- Carries the rotor of a servo motor and drives a gear: 4,500 rpm, 6 N m peak, 335 N radial at z −25, 167.5 N axial inward. z is measured rearward from the mounting face.
- Gear: bore 19, z −47 to −3, key 6 × 6 × 32, M6 end screw.
- Rubber lip seal for Ø20, z −3.3 to 3.7.
- Bearing 6204 (bore 20), z 5.6 to 19.6, located both ways; a DIN 471 circlip holds it in front.
- Rotor packs: bore 23, z 28.5 to 71.3, with a 3.9 mm tab reaching in to radius 10.4. A 4 mm balance ring, bore 22.98, at each end.
- Brake hub: bore 20, z 76.2 to 86.7, key 6 × 4 × 10. The brake behind it has a 21 mm bore.
- Bearing 6002 (bore 15), z 109.6 to 118.6.
- Resolver rotor on a 10 mm tolerance ring, z 122.5 to 136.5; the cover's inside is at 137.7.
- Service staff turn it by hand from the rear. 12,000 a year.

Everything behind the front bearing goes on from the rear, so the diameters fall that way: a 26 mm collar, then 23.03, 20.03, 19.5, 15.01 and 10 mm. The collar's front is the 6204's shoulder; its rear stops the first balance ring. The 19.5 mm length is the 6002's shoulder and clears the brake's bore.

C45 is ample. At the circlip groove, 19 mm across, 335 N × 30 mm makes 10 N m, or 15 MPa. It also hardens, which the seal's track needs. That track is 19.96 mm, so the bearing slips over it without scoring it.

The shaft is turned with stock, its keyways milled, the seal's track induction-hardened to 55 HRC, and all seats ground between centres. Reliefs 1 mm wide let the wheel run out at the shoulders.

The packs' 4 mm keyway has its floor at radius 10.3, above the hub's seat, so it runs out at that shoulder. A 4 mm hexagon socket in the tail takes a key for turning by hand.

The model, in CadQuery:

```python
"""Shaft."""

import cadquery as cq
from math import cos, hypot, radians, tan

RELIEF_W, RELIEF_H = 1, 0.2  # at the shoulders of seats
FRONT_BEARING, FRONT_BEARING_Z = (20, 47, 14), 5.6
REAR_BEARING, REAR_BEARING_Z = (15, 32, 9), 109.6
SEAL_TRACK_D = 19.96
SHAFT_GROOVE_D = 19
SHAFT_GROOVE_W = 1.3
STACK_Z = 28.5
CORE_BORE = 23
CORE_KEYWAY_W = 4
CORE_KEYWAY_FLOOR = 10.3
BALANCE_T = 4
SHAFT_TIP, SHAFT_SHOULDER, SHAFT_D, TIP_CHAMFER = -47, -3, 19, 1
SHOULDER_CHAMFER, STEP_CHAMFER = 0.2, 0.4
KEY, KEY_Z, KEY_DEPTH = (6, 6, 32), -26, 3.5  # DIN 6885 A
END_THREAD, END_THREAD_L, END_DRILL_L, END_CENTRE_D = 6, 16, 20, 8
COLLAR_D, HUB_SEAT_D, HUB_RELIEF_D, RESOLVER_SEAT_D, SHAFT_END = 26, 20, 19.5, 10, 136.5  # collar and relief are the bearings' shoulders
BEARING_FIT, CORE_FIT, HUB_FIT, KEY_FIT = 0.01, 0.03, 0.03, 0.02  # interference
HUB_KEY, HUB_KEY_DEPTH = (6, 4, 10), 2.5  # DIN 6885-3 A
END_HEX, END_HEX_L, END_HOLE_L, CENTRE_D = 4, 4, 6, 6  # to turn the shaft by hand
HUB_Z = 76.2
HUB_L = 10.5
RESOLVER_Z = 122.5


def slope(angle):
    return tan(radians(angle))


FRONT_BEARING_END = FRONT_BEARING_Z + FRONT_BEARING[2]


def turned(*points):
    """A section of (radius, z) points, revolved about Z."""
    return cq.Workplane("XZ").polyline(points).close().revolve(360, (0, 0, 0), (0, 1, 0))


def drilling(diameter, depth, thread=0, thread_depth=0):
    """A blind hole below z = 0 that ends in the drill's point; a thread is drawn at its major diameter."""
    r = diameter / 2
    mouth = [(thread / 2, 0), (thread / 2, -thread_depth), (r, -thread_depth)] if thread else [(r, 0)]
    return turned((0, 0), *mouth, (r, -depth), (0, -depth - r / slope(70)))


def centre(diameter):
    """A 60 degree centre below z = 0."""
    return turned((0, 0), (diameter / 2, 0), (0, -diameter / 2 / slope(30)))


SHAFT_STEPS = [
    (SHAFT_D + BEARING_FIT, SHAFT_SHOULDER), (FRONT_BEARING[0] + BEARING_FIT, FRONT_BEARING_END), (COLLAR_D, STACK_Z - BALANCE_T),
    (CORE_BORE + CORE_FIT, HUB_Z), (HUB_SEAT_D + HUB_FIT, HUB_Z + HUB_L + 1), (HUB_RELIEF_D, REAR_BEARING_Z),
    (REAR_BEARING[0] + BEARING_FIT, RESOLVER_Z), (RESOLVER_SEAT_D, SHAFT_END),
]
SHAFT_GROOVES = [
    (SHAFT_GROOVE_D, FRONT_BEARING_Z - SHAFT_GROOVE_W, SHAFT_GROOVE_W),
    *[(SHAFT_STEPS[k][0] - 2 * RELIEF_H, SHAFT_STEPS[k][1] - RELIEF_W, RELIEF_W) for k in (0, 1)],
    *[(SHAFT_STEPS[k][0] - 2 * RELIEF_H, SHAFT_STEPS[k - 1][1], RELIEF_W) for k in (4, 6, 7)],
    (SHAFT_STEPS[3][0] - 2 * RELIEF_H, SHAFT_STEPS[2][1], RELIEF_W),
]
SEAL_TRACK = (SEAL_TRACK_D, SHAFT_SHOULDER, FRONT_BEARING_Z - SHAFT_GROOVE_W - SHAFT_SHOULDER)
HUB_KEY_Z = HUB_Z + HUB_L / 2
CORE_KEYWAY_Z = (STACK_Z, HUB_Z)  # it runs out at the hub's shoulder
KEYWAYS = [(KEY, KEY_Z, SHAFT_D / 2 - KEY_DEPTH), (HUB_KEY, HUB_KEY_Z, HUB_SEAT_D / 2 - HUB_KEY_DEPTH)]


def shaft_profile():
    """(radius, z) from tip to tail, with a lead-in at the end from which each seat is fitted."""
    points, start = [], SHAFT_TIP
    for k, (d, end) in enumerate(SHAFT_STEPS):
        r, c = d / 2, (TIP_CHAMFER, SHOULDER_CHAMFER, STEP_CHAMFER)[min(k, 2)]
        points += [(r - c, start), (r, start + c)] if k < 3 else [(r, start)]
        points += [(r, end)] if k < 2 else [(r, end - c), (HUB_RELIEF_D / 2, end)] if k == 4 else [(r, end - c), (r - c, end)]
        start = end
    return [p for k, p in enumerate(points) if k == 0 or hypot(p[0] - points[k - 1][0], p[1] - points[k - 1][1]) > 0.05]


def keyway(length, width, height, z, floor):
    """A round-ended slot along Z, cut outwards from its floor."""
    plane = cq.Plane(origin=(0, floor, z), xDir=(0, 0, 1), normal=(0, 1, 0))
    return cq.Workplane(plane).slot2D(length, width).extrude(height)


shaft = turned((0, SHAFT_TIP), *shaft_profile(), (0, SHAFT_END))
for d, z, width in (*SHAFT_GROOVES, SEAL_TRACK):
    shaft = shaft.cut(cq.Workplane("XY", origin=(0, 0, z)).circle(COLLAR_D).circle(d / 2).extrude(width))
for (width, height, length), z, floor in KEYWAYS:
    shaft = shaft.cut(keyway(length, width - KEY_FIT, height, z, floor))
shaft = shaft.cut(
    keyway(
        CORE_KEYWAY_Z[1] - CORE_KEYWAY_Z[0] + CORE_KEYWAY_W, CORE_KEYWAY_W, CORE_KEYWAY_W,
        sum(CORE_KEYWAY_Z) / 2, CORE_KEYWAY_FLOOR,
    )
)
for tool in (drilling(5, END_DRILL_L, END_THREAD, END_THREAD_L), centre(END_CENTRE_D)):
    shaft = shaft.cut(tool.rotate((0, 0, 0), (1, 0, 0), 180).translate((0, 0, SHAFT_TIP)))
for tool in (drilling(END_HEX, END_HOLE_L), centre(CENTRE_D)):
    shaft = shaft.cut(tool.translate((0, 0, SHAFT_END)))
shaft = shaft.cut(
    cq.Workplane("XY", origin=(0, 0, SHAFT_END))
    .polygon(6, (END_HEX + 2 * 0.02) / cos(radians(30)))
    .extrude(-END_HEX_L)
)

result = shaft
```
